Please design the end bone of the index finger for a poseable display hand. Datum: its hinge axis, Z to the tip, Y to the palm. The tip lies at Z 19.

The fork that holds it has round cheeks of 5 mm radius, 14 mm wide overall, with a 5.4 mm slot and a 4 mm pin. A sprung pad, 2.1 mm across, presses with 12 N toward the axis from 4.2 mm behind it; friction is 0.3.

Straight stop: a shelf facing the back, on a line from Y -2.1 at Z 0 to Y -2.7 at Z -5.3. The slot ends at Z -5.8, and is cleared to 4.6 mm radius round the axis. Flexed stop, at 80 degrees: a flat 4.2 mm from the axis, starting at Z -4.5, Y 1.1 and running 2.3 mm toward the palm, leaning 10 degrees back.

The joint holds 0.5 N at the tip, and the stops take 15 N there. Indoor use, satin silver, 100 a year.

The bone needs a tongue that is bearing, brake drum and stop in one, and a light tip.

I print it in PA12 powder: 100 curved pieces a year justify no mould. The bore is reamed to 4 mm, and the bone is painted with its running faces masked. I print the bore at 3.6 mm, to be drilled and then reamed: 3.98 mm would leave the reamer only 0.02 mm to cut, less than the print's scatter. Its lead-ins are printed 0.5 mm deep, so that 0.3 mm is left after reaming.

The tongue is 5 mm thick, which leaves 0.2 mm on each side. Its eye has 4.2 mm radius, where the pad stands. It holds 12 x 0.3 x (4.2 + 2) = 22 N mm, against 0.5 x 19 = 9.5.

A square tail reaches 5.3 mm behind the axis and lands on the shelf, 0.5 mm short of the slot's end. At 15 N it takes at least 15 x 19/5.3 = 54 N. On the palm side a flat heel meets the other stop at 80 degrees and runs out into the bone, so that it has solid behind it.

The shoulders are hollowed to 5.5 mm radius and clear the cheeks by 0.5 mm. From there the bone tapers to about 5 mm at a rounded, blunt tip.

The part in FreeCAD (millimetres):

```python
"""Index distal."""

import math

import FreeCAD as App
import Part
from FreeCAD import Vector

BRAKE_HOLE = 2.2
SHELF_WALL = 1  # over the hole's crown, where the tail lands; the solid on each side carries it
RADIUS, WIDTH, TONGUE, EYE, TAIL, PIN, HEEL = 5, 14, 5, 4.2, 5.3, 4, 3.5
TRAVEL, OPENING, SLANT = 80, 100, 6
GAP = 0.5  # between a shoulder and its cheek
SIDE_GAP = 0.2  # between a tongue and each cheek
HEEL_RUN = 1.5  # the heel runs out into the bone so many cheek radii from the axis
LEAD = 0.3  # lead-in chamfer of the bores
BORE_STOCK = 0.4  # a pin's bore is printed so far under size, for drill and reamer
TIP_FULLNESS = 2.3  # of a bone's section: 2 is an ellipse
TIP_ROWS = [(-7, 5.5, 4.8, 4), (-2, 6.2, 5, 4.5), (2.5, 5.8, 4.8, 4.3), (7, 4.6, 4, 3), (12, 3.5, 3.1, 2.2), (17, 2.9, 2.5, 2.2), (21.5, 2.5, 2.2, 2.2)]
TIP_EDGE = 1.6
LENGTH = 19
SIDE = App.Placement(Vector(0, 0, 0), App.Rotation(Vector(0, 0, 1), Vector(0, 1, 0), Vector(-1, 0, 0)))  # a bone from the side: along it, and toward the palm
FAR = 40  # beyond any knuckle


def polar(radius, angle):
    a = math.radians(angle)
    return Vector(radius * math.cos(a), radius * math.sin(a), 0)


def oval(half_width, low, high, z):
    """A full oval from low to high, as a wire at height z."""
    points = []
    for step in range(24):
        way = polar(1, 90 + 15 * step)
        reach = (abs(way.x) ** TIP_FULLNESS + abs(way.y) ** TIP_FULLNESS) ** (-1 / TIP_FULLNESS)
        points.append(Vector(half_width * reach * way.x, (low + high) / 2 + (high - low) / 2 * reach * way.y, z))
    curve = Part.BSplineCurve()
    curve.interpolate(Points=points, PeriodicFlag=True, Parameters=[float(i) for i in range(25)])
    return Part.Wire([curve.toShape()])


def side_plate(outline, start, thickness):
    """A plate with its outline drawn in SIDE, from start along the normal of SIDE."""
    plate = Part.Face(outline).extrude(Vector(0, 0, thickness))
    place = SIDE * App.Placement(Vector(0, 0, start), App.Rotation())
    return plate.transformed(place.toMatrix())


def shelf(behind):
    """A point of the face that the tail lands on, so far behind the axis."""
    slant = math.radians(SLANT)
    return Vector(-behind, -(BRAKE_HOLE / 2 + SHELF_WALL) / math.cos(slant) - behind * math.tan(slant), 0)


def skin():
    """A bone's outer shape: a waisted loft that ends in a blunt tip."""
    stretch = LENGTH / TIP_ROWS[-1][0]
    sections = [oval(half, -back, palm, z * stretch) for z, half, back, palm in TIP_ROWS]
    body = Part.makeLoft(sections, True, False, False, 8)
    tip = [e for e in body.Edges if e.CenterOfMass.z > LENGTH - 0.01]
    return body.makeFillet(TIP_EDGE, tip)


def bore(diameter, length):
    """A reamed hole along x, with a lead-in at each end."""
    r, lead = (diameter - BORE_STOCK) / 2, LEAD + BORE_STOCK / 2  # as printed; the reamer leaves a lead-in of LEAD
    floor, mouth = length / 2, length / 2 + SIDE_GAP / 2
    half = [(floor - lead, r), (floor, r + lead), (mouth, r + lead), (mouth, 0)]
    points = [Vector(-x, y, 0) for x, y in reversed(half)] + [Vector(x, y, 0) for x, y in half]
    profile = Part.Face(Part.makePolygon(points + points[:1]))
    return profile.revolve(Vector(0, 0, 0), Vector(1, 0, 0), 360)


def shoulder_room():
    """What a bone's root lacks: room for both cheeks, and all but the square tail behind the axis."""
    r = RADIUS + GAP
    low, high = Vector(0, -r, 0), Vector(0, r, 0)
    round_end = Part.Arc(low, Vector(r, 0, 0), high).toShape()
    sides = Part.makePolygon([high, Vector(-FAR, r, 0), Vector(-FAR, -r, 0), low])
    outline = Part.Wire([round_end] + sides.Edges)
    cheeks = [side_plate(outline, start, WIDTH) for start in (TONGUE / 2, -TONGUE / 2 - WIDTH)]

    points = [
        Vector(-FAR, -FAR / 2, 0),
        Vector(-TAIL, -FAR / 2, 0),
        shelf(TAIL),
        shelf(0),
        Vector(HEEL, EYE, 0),
        Vector(HEEL, FAR / 2, 0),
        Vector(-FAR, FAR / 2, 0),
    ]
    middle = side_plate(Part.makePolygon(points + points[:1]), -TONGUE / 2, TONGUE)
    return middle.multiFuse(cheeks)


def eye():
    """The round of a tongue, and its heel, which runs out into the bone."""
    corner, ahead = Vector(HEEL, EYE, 0), OPENING - TRAVEL
    turned = App.Rotation(Vector(0, 0, 1), ahead).multVec(corner)
    start, end = polar(EYE, 90 + ahead), Vector(EYE, 0, 0)
    round_end = Part.Arc(start, Vector(-EYE, 0, 0), end).toShape()
    heel = Part.makePolygon([end, Vector(HEEL_RUN * RADIUS, 0, 0), corner, turned, start])
    return side_plate(Part.Wire([round_end] + heel.Edges), -TONGUE / 2, TONGUE)


part = skin().cut(shoulder_room())
part = part.fuse(eye())
part = part.cut(bore(PIN, TONGUE))

result = part.removeSplitter()
Part.show(result)
```
